Where a carriage runs along a slotted air cylinder, a thin steel band covers the slot. This piece closes one end of the carriage, lays the band down and keeps dust out.

Datum: the carriage's end face, x outward; heights above the barrel's top, in mm.
- Carriage end: 40 wide, from height 1 to 20.5; M6 threads at y ±13, height 13.5.
- Band: 18 wide, its top level with the barrel's.
- Two loose bearing strips end here, at y ±15, up to 6 wide, from height 0 to 3.5. They must not slide out.
- At the end of the stroke a fixed cover stands at x 20.
- A load plate may lie on the carriage, at height 20.5.
- The wiping edge must touch the band despite tolerances, with no adjusting parts.
- Up to 0.5 m/s, cardboard dust, -20 to +80 °C.

Make 2,000 a year.

A springy lip and a stiff body in one piece call for a moulding, and acetal is springy and slides on steel.

The lip is 1.3 mm thick and slopes down at 3°. It is 39.6 mm wide to x 17.5, and a 17 mm wide scraper goes on to x 19, 1 mm short of the fixed cover. There its edge just meets the band: 1 - 19 × tan 3° = 0.0 mm.

For contact, the wiper is pressed down while its screws are tightened. The holes narrow to about 6.6 mm round M6 screws, which allows 0.3 mm. Recesses 11.5 mm wide take small washers, 11 mm across (common M6 washers have 12), on 7 mm of plastic.

The body is 7 mm deep at the bottom and 15 mm above, which leaves the lip free to bend, with a rounded root against cracking. It is cored from the back to walls of about 1.8 mm, but stays solid outside the screws, and below height 3.5, where it blocks the bearing strips. Beside and above the recesses the wall thins to 1.1 mm at their mouths.

CAD program (build123d, mm):

```python
"""Wiper. Closes the carriage's end; its lip lays the outer band down and scrapes it.
It is pressed down on the band, within the play of its holes, as the screws are tightened.
x starts at the carriage's end face; z starts at the barrel's underside, so the barrel's top is at z = 83."""

from math import radians, tan
from build123d import *

SIDE = 83
OUTER_W = 18
CARRIAGE_W = 40
CARRIAGE_Z, STEP_Z, CARRIAGE_TOP = 84, 96.5, 103.5
RELIEF_W = 16
STRIP_H = 3.5
WIPER_L, WIPER_ROOT, WIPER_CHIN, WIPER_WALL = 15, 7, 88.5, 1.8
WIPER_SCREW_Y, WIPER_SEAT, WIPER_SEAT_D, WIPER_DIP, M6_CLEAR = 13, 7, 11.5, 1, 6.6
LIP_L, LIP_T, LIP_SLOPE, SCRAPER_L = 17.5, 1.3, 3, 19
LIP_W, LIP_ROOT_R, LIP_ROOT_Z = CARRIAGE_W - 0.4, 2, 86.7
BOTH = (1, -1)
ON_EDGE = (Align.CENTER, Align.MIN)
WIPER_SCREWS = [(s * WIPER_SCREW_Y, STEP_Z) for s in BOTH]


def span(u0, u1, v0, v1, mode=Mode.ADD):
    """A rectangle by its limits, in the sketch that is being drawn."""
    with Locations(((u0 + u1) / 2, (v0 + v1) / 2)):
        Rectangle(abs(u1 - u0), abs(v1 - v0), mode=mode)


def outline(*points, mode=Mode.ADD):
    """A polygon, anticlockwise, in the sketch that is being drawn."""
    Polygon(*points, align=None, mode=mode)


def wiper_hollow():
    """Cores the wiper out from its back, round and between the screws."""
    edge, top = CARRIAGE_W / 2 - WIPER_WALL, CARRIAGE_TOP - WIPER_DIP - WIPER_WALL
    between = WIPER_SCREW_Y - WIPER_SEAT_D / 2 - WIPER_WALL
    with BuildPart() as hollow:
        with BuildSketch(Plane.YZ) as wide:
            span(-edge, edge, SIDE + STRIP_H, STEP_Z - 3)
            span(-WIPER_SCREW_Y, WIPER_SCREW_Y, WIPER_CHIN, top)
            with Locations(*WIPER_SCREWS):
                Circle(M6_CLEAR / 2 + WIPER_WALL, mode=Mode.SUBTRACT)
            fillet(wide.vertices().filter_by_position(Axis.Y, top - 0.1, top + 0.1), 0.5)
        extrude(amount=WIPER_ROOT - WIPER_WALL, taper=1)
        with BuildSketch(Plane.YZ) as deep:
            span(-between, between, WIPER_CHIN + WIPER_WALL, top)
            fillet(deep.vertices(), 0.8)
        extrude(amount=WIPER_L - WIPER_WALL, taper=1)
    return hollow.part


edge, fall = CARRIAGE_W / 2, tan(radians(LIP_SLOPE))
with BuildPart() as wiper:
    for bottom, length in ((WIPER_CHIN, WIPER_L), (CARRIAGE_Z, WIPER_ROOT)):
        with BuildSketch(Plane.YZ) as end:
            span(-edge, edge, bottom, CARRIAGE_TOP)
            fillet(end.vertices().group_by(Axis.Y)[-1], 1.5)
            with Locations((0, CARRIAGE_TOP)):
                Trapezoid(RELIEF_W, WIPER_DIP, 20, rotation=180, align=ON_EDGE, mode=Mode.SUBTRACT)
        extrude(amount=length, taper=0.6)
    for length, width in ((LIP_L, LIP_W), (SCRAPER_L, OUTER_W - 1)):
        tip = CARRIAGE_Z - length * fall
        with BuildSketch(Plane.XZ):
            outline((0, CARRIAGE_Z), (length, tip), (length, tip + LIP_T), (0, CARRIAGE_Z + LIP_T))
        extrude(amount=width / 2, both=True)
    with BuildSketch(Plane.XZ):  # round root between lip and chin
        span(WIPER_ROOT - 1, WIPER_ROOT + LIP_ROOT_R, CARRIAGE_Z, WIPER_CHIN + 1)
        with Locations((WIPER_ROOT + LIP_ROOT_R - 0.1, LIP_ROOT_Z)):
            Circle(LIP_ROOT_R, mode=Mode.SUBTRACT)
    extrude(amount=LIP_W / 2, both=True)
    add(wiper_hollow(), mode=Mode.SUBTRACT)
    for d, floor in ((WIPER_SEAT_D, WIPER_SEAT), (M6_CLEAR + 0.4, 0)):
        with BuildSketch(Plane.YZ.offset(WIPER_L)), Locations(*WIPER_SCREWS):
            Circle(d / 2)
        extrude(amount=floor - WIPER_L, taper=0.8, mode=Mode.SUBTRACT)

result = wiper.part
```
